The underside of a survey drone's removable left wing panel is a separate shell, glued to an upper shell along the wing's chord surface and to the ribs between them. It fills the 584 mm between two end ribs; the wing's section is fixed, with a chord of 366 mm inboard and 247 mm at the tip, reaching 15 and 9 mm below the chord, and nearly 4 degrees of twist. From the inboard end, a control surface takes over behind a hinge line that starts 192 mm out, about 57 mm ahead of the trailing edge, and a servo turned by 12 degrees must be reachable and removable from below, with the access centred 339 mm out and 120 mm behind the leading edge there. Both shells together carry 64 N of lift in a 4 g pull-up; 30 are needed a year, and every gram counts.

A twisted, tapering shell at 30 a year doesn't justify a mould, so I rout it from light polystyrene foam: one side first, then the other on a matching bed. Glass cloth, epoxy and paint give it a skin that bears handling.

The wall is 3.5 mm thick, since the ribs carry the load and the shell only has to span between them. The hollow stops at least 8 mm behind the leading edge and about 15 mm ahead of the hinge line. That leaves solid lands where the two shells are glued.

The mating face follows the chord, so it twists with the wing. Behind the hinge line the foam is cut away for the control surface.

Under the servo I cut an opening of 60 x 52 mm, turned by the same 12 degrees. A key reaches the screws through it, and the servo drops out. Its 7 mm corners suit the router and avoid a sharp notch in the foam.

The model, in CadQuery:

```python
"""Left lower panel, as it lies in the aircraft: x runs outboard from the centreline, y aft and z up. Its inboard end is at x = 453."""

import math
import cadquery as cq

SPAN = 2100
SEAM_X = 450  # the outer panels come off here
PART_Z = 184  # the body's chord plane, where its two shells meet
WALL = 3.5  # of the foam shells, which are routed from extruded polystyrene
PLY = 3
SEAM_ROW = (SEAM_X, 81, 447, 28, 195, 1.5, 15, 195, 1.5)
WINGLET_T = 10
TIP_X = SPAN / 2 - WINGLET_T
TIP_ROW = (TIP_X, 211, 458, 17, 285, 1.5, 9, 285, 1.5)
TIP_NOSE_Z, TIP_TAIL_Z = 203, 219  # dihedral and washout
PANEL_START = SEAM_X + PLY
PANEL_END = TIP_X - PLY
CORNER_R = 7  # of the openings in the foam
ELEVON_X, HINGE_Y = 645, (394, 402)  # the hinge's y at the elevon's root and at the tip
HINGE_GAP = 1
ELEVON_GAP = 1.5
LINK_YAW = 12
ARM_AT = (803, 272)
ARM_OUT = 13.5
SERVO_EARS = (-11.5, 25.5)
SERVO_BAY = (60, 52)
SERVO_BAY_OUT = 4


def row_at(x):
    t = (x - SEAM_X) / (TIP_X - SEAM_X)
    return [a + t * (b - a) for a, b in zip(SEAM_ROW, TIP_ROW)]


def chord_z(x, y):
    out, (_, nose, tail, *_) = (x - SEAM_X) / (TIP_X - SEAM_X), row_at(x)
    return PART_Z + out * (TIP_NOSE_Z - PART_Z + (TIP_TAIL_Z - TIP_NOSE_Z) * (y - nose) / (tail - nose))


def nose_curve(y, nose, peak):
    return math.sqrt(max(1 - (max(peak - y, 0) / (peak - nose)) ** 2.2, 0))


def depth(x, y, side):
    """How far the reflexed section stands from its chord, above (side 1) or below (-1)."""
    _, nose, tail, top, crest, tail_top, bottom, keel, tail_bottom = row_at(x)
    full, peak, end = (top, crest, tail_top) if side > 0 else (bottom, keel, tail_bottom)
    if y < peak:
        return full * nose_curve(y, nose, peak)
    t = (y - peak) / (tail - peak)
    return end + (full - end) * (1 - 2.1 * t**2 + 1.1 * t**3 if side > 0 else 1 - t**2.2)


def skin_z(x, y, side):
    return chord_z(x, y) + side * depth(x, y, side)


def hinge_y(x):
    return HINGE_Y[0] + (HINGE_Y[1] - HINGE_Y[0]) * (x - ELEVON_X) / (TIP_X - ELEVON_X)


def room_span(x):
    """The room's front and back."""
    return row_at(x)[1] + 8, hinge_y(x) - 10


def room_z(x, y):
    """The inside of the shell. It runs out through the chord and leaves a land to glue along both edges."""
    front, back = room_span(x)
    lips = (depth(x, front, -1) - WALL + 2) * math.exp((front - y) / 10)
    lips += max(depth(x, back, -1) - WALL + 2, 0) * math.exp((y - back) / 14)
    return chord_z(x, y) - (depth(x, y, -1) - WALL - lips)


def spread(front, back, count):
    """Places from front to back that crowd toward both ends."""
    first, last = math.cos(0.04 * math.pi), math.cos(0.9 * math.pi)
    return [front + (back - front) * (first - math.cos(math.pi * (0.04 + 0.86 * k / count))) / (first - last) for k in range(count + 1)]


def outline(points, corners=()):
    """A curve through the points, closed by straight lines by way of the corners."""
    curve = cq.Edge.makeSpline([cq.Vector(*p) for p in points], parameters=list(range(len(points))))
    ends = [cq.Vector(*p) for p in (points[-1], *corners, points[0])]
    return cq.Wire.assembleEdges([curve, *(cq.Edge.makeLine(p, q) for p, q in zip(ends, ends[1:]))])


def aerofoil(x):
    _, nose, tail, *_ = row_at(x)
    ys = [nose + (tail - nose) * (1 - math.cos(k * math.pi / 28)) for k in range(15)]
    return outline([(x, y, skin_z(x, y, -1)) for y in ys[:0:-1]] + [(x, y, skin_z(x, y, 1)) for y in ys])


def room_section(x):
    """The outline between the inside of the shell and a level base."""
    front, back = room_span(x)
    points = [(x, y, room_z(x, y)) for y in spread(front, back, 24)]
    base = PART_Z + 60
    return outline(points, [(x, points[-1][1], base), (x, points[0][1], base)])


def lower_half(x):
    _, nose, tail, *_ = row_at(x)
    ys = (nose - 0.1 * (tail - nose), tail + 0.1 * (tail - nose))
    points = [(x, y, chord_z(x, y)) for y in ys] + [(x, y, PART_Z - 80) for y in ys[::-1]]
    return cq.Wire.makePolygon([cq.Vector(*p) for p in points], close=True)


panel_skin = cq.Solid.makeLoft([aerofoil(PANEL_START + (PANEL_END - PANEL_START) * k / 8) for k in range(9)])
below_chord = cq.Solid.makeLoft([lower_half(x) for x in (SEAM_X, TIP_X)], True)  # the chord surface twists with the washout
room = cq.Solid.makeLoft([room_section(SEAM_X + (TIP_X - SEAM_X) * k / 8) for k in range(9)])

elevon_root = ELEVON_X - ELEVON_GAP
behind_hinge = (
    cq.Workplane("XY")
    .polyline([
        (elevon_root, hinge_y(elevon_root) - HINGE_GAP / 2),
        (SPAN / 2, hinge_y(SPAN / 2) - HINGE_GAP / 2),
        (SPAN / 2, 500),
        (elevon_root, 500),
    ])
    .close()
    .extrude(500)
    .edges("|Z")
    .edges("<Y")
    .fillet(5)  # the router leaves it round
)

# A hexagon key reaches the servo's screws through it, and the servo drops out.
servo_bay = (
    cq.Workplane("XY", origin=(ARM_AT[0], ARM_AT[1], 0))
    .transformed(rotate=(0, 0, LINK_YAW))  # x along the servo's axis
    .center(SERVO_BAY_OUT - ARM_OUT, sum(SERVO_EARS) / 2)
    .rect(*SERVO_BAY)
    .extrude(500)
    .edges("|Z")
    .fillet(CORNER_R)
)

result = (
    cq.Workplane(obj=panel_skin)
    .intersect(below_chord)
    .cut(room)
    .cut(behind_hinge)
    .cut(servo_bay)
)
```
